- Stops cartons at the end of a roller conveyor, where a robot lifts them off.
- Datum: the last roller's axle; x in the direction of travel, z up. The roller is 50 across and its axle 12.
- The side frames' inner faces are 614 apart and end at x = 37.5. The roller's ends come within 4 of them. The next roller is at x = -75. The frames are channels: their 3 mm flanges reach 42 in from the inner faces, at z = 50 to 53 and -66 to -63.
- Each frame offers 6.6 holes at x = 24.5, z = -51, and at x = -46.5 and -27.5, z = 31. Screws come from outside.
- Load: 20 kg at 0.4 m/s. A carton gives about 5 mm, so the mean force is some 320 N, over a width of 180 or more.
- The gripper comes down to z = 225.
- Hands lift out jammed cartons here.
- The rollers are driven. A strip 12 deep and 3 thick is welded on the stop's face toward the last roller, at z = 2 to 5, to keep fingers out of the gap. It is 562 long, from the left end as the cartons travel.
- Quantity: 150 a year.

The blow lands in the middle of a plate held only at its ends. Over 602 mm, 320 N on a carton 180 wide makes 41 N m. A flat 3 mm plate would see about 200 MPa. Folding the top edge away from the cartons, to a lip 22 deep, brings it to about 100 MPa and gives hands a round edge. That is for the mean force. If a carton's push grows evenly as it gives, it ends at twice the mean: about 400 MPa, which would bend a flat plate for good, and about 200 MPa with the lip, against the 235 at which S235 yields.

The top is at z = 69, 44 above the rollers and far below the gripper.

The plate stands 15.5 from the last roller, which turns down into that gap and would draw a finger in. The welded strip leaves 3.5, so the stop must never be fitted without it.

The frames' holes lie above and below the axle, so each side has two ears. A short one stays ahead of the axle and below it, and a long one reaches back over it to the two upper holes. The ears lie against the frames. At 3 mm they leave 1 to the roller's end. Their 8.7 holes take pressed-in M6 nuts, because nobody can reach behind them.

It is one laser-cut piece of S235 with five folds.

The part in CadQuery (millimetres):

```python
"""End stop."""

import math
import cadquery as cq

CLINCH_M6_HOLE = 8.7
CONV_L = 900
CONV_HALF = 310
CONV_Z = (413, 532)
CONV_T = 3
TIE_X = 437
TIE_Z = 428
STOP_TOP, STOP_LIP, STOP_BOLTS = 548, 16, ((TIE_X, TIE_Z), (366, 510), (385, 510))
STOP_EARS = ((419, 445, 24), (494, 523, 95))  # from, to and length


def flange(plane, length, width, t):
    """A flange with its bend of 90 degrees, at an inside radius of t. The plane's origin is on the bend's axis, its x points along the flange and its y out of the bend."""
    c = math.sqrt(0.5)
    return (
        cq.Workplane(plane)
        .moveTo(-2 * t, 0)
        .threePointArc((-2 * t * c, 2 * t * c), (0, 2 * t))
        .lineTo(length, 2 * t)
        .lineTo(length, t)
        .lineTo(0, t)
        .threePointArc((-t * c, t * c), (-t, 0))
        .close()
        .extrude(width)
    )


WEB_Y = CONV_HALF - CONV_T
STOP_X, STOP_HALF = CONV_L / 2 + 3, WEB_Y - 2 * CONV_T


def make_end_stop():
    """On each side one ear lies ahead of the last roller's axle and below it, and one reaches over it.
    The origin is on the floor under the conveyor's centre; the last roller's axle is at x = 412.5, z = 479."""
    edge, top = STOP_HALF, STOP_TOP - 2 * CONV_T
    stop = (
        cq.Workplane("XY")
        .box(CONV_T, 2 * edge, top - CONV_Z[0], centered=(False, True, False))
        .edges("|X and <Z")
        .fillet(3)
        .translate((STOP_X, 0, CONV_Z[0]))
    )
    lip = cq.Plane(origin=(STOP_X + 2 * CONV_T, edge, top), xDir=(1, 0, 0), normal=(0, -1, 0))
    stop = stop.union(flange(lip, STOP_LIP, 2 * edge, CONV_T))
    for low, high, length in STOP_EARS:
        side = cq.Plane(origin=(STOP_X - CONV_T, edge, high), xDir=(-1, 0, 0), normal=(0, 0, -1))
        ear = flange(side, length, high - low, CONV_T)
        stop = stop.union(ear).union(ear.mirror("XZ"))
    holes = cq.Workplane("XZ").pushPoints(STOP_BOLTS).circle(CLINCH_M6_HOLE / 2).extrude(CONV_HALF, both=True)
    return stop.cut(holes)


result = make_end_stop()
```
